Every motor carries its ratings on one ribbed side, which runs at about 85 °C and gets wiped with oil and solvents. The label lies on two flat-topped posts that run from 16.9 to 21.7 mm either side of the centre line, with edges rounded to 1 mm, with three thin ribs level with them between; 2 mm pins with 3.5 mm heads go into the posts at 38.2 mm across and 44 mm along, centred on the label, and 600 labels are wanted a year.

An adhesive label would touch only the two posts and the tips of the ribs, and heat and solvent would lift it. A 0.5 mm plate of 5052-H32 held by four pins doesn't depend on glue, and the ribs keep its middle from being pushed in.

It measures 50 × 42 mm. A width of 43 mm would end at 21.5 mm from the centre line, 0.2 mm inside the posts' sides, so no edge would stand out past them. The posts' flat tops end at 20.7 mm, though, so the last 0.8 mm would hang over their rounding, with a gap of 0.4 mm under the edge where a cloth or a fingernail can still catch. At 42 mm the edges hang over by 0.3 mm, with a gap of about 0.05 mm, and 0.8 mm of metal is left outside the holes. Lengthwise there are 3 mm beyond the pins' centres.

Holes are 2.2 mm for the 2 mm pins, and the corners have a 2 mm radius. Laser cutting makes it without a tool, and tumbling takes off the burr.

A blank plate would carry no ratings, and oil and solvents could wipe off printed ones. They are laser-engraved 0.1 mm deep after tumbling, in letters about 2 mm high: torque and current at stall and at peak, the top speed, and the supplies of the inverter and the brake. The lowest third of the plate is left free for the maker's name and each motor's serial number.

The model, in CadQuery:

```python
"""Rating plate."""

import cadquery as cq

SCREW_ASIDE = 19.1
RIVET_PITCH = 44
RIVET_D = 2
RIVET_CLEAR = 2.2
RATING_PLATE = (50, 42, 0.5)
RATINGS = ("Stall 1.2 N m, 3.7 A", "Peak 3.5 N m, 10.8 A", "Max. 6000 rpm", "Inverter bus 325 V DC", "Brake 24 V DC, 0.8 A")
LETTERING, ENGRAVING = 3, 0.1  # font size, and depth
FIRST_LINE, LINE_PITCH = 15, 5  # the lowest third stays free for the maker's name and the serial number


def corners(dx, dy):
    return [(sx * dx / 2, sy * dy / 2) for sx, sy in ((1, 1), (-1, 1), (-1, -1), (1, -1))]


RIVET_HOLES = corners(RIVET_PITCH, 2 * SCREW_ASIDE)

length, width, thickness = RATING_PLATE
plate = (
    cq.Workplane("XY")
    .box(length, width, thickness, centered=(True, True, False))
    .edges("|Z")
    .fillet(RIVET_D)
    .faces(">Z")
    .workplane(origin=(0, 0, thickness))
    .pushPoints(RIVET_HOLES)
    .hole(RIVET_CLEAR)
)
for row, line in enumerate(RATINGS):
    lettering = cq.Workplane("XY", origin=(0, FIRST_LINE - row * LINE_PITCH, thickness)).text(
        line, LETTERING, -ENGRAVING, combine=False, font="Arial"
    )
    plate = plate.cut(lettering)  # by laser, after tumbling

result = plate
```
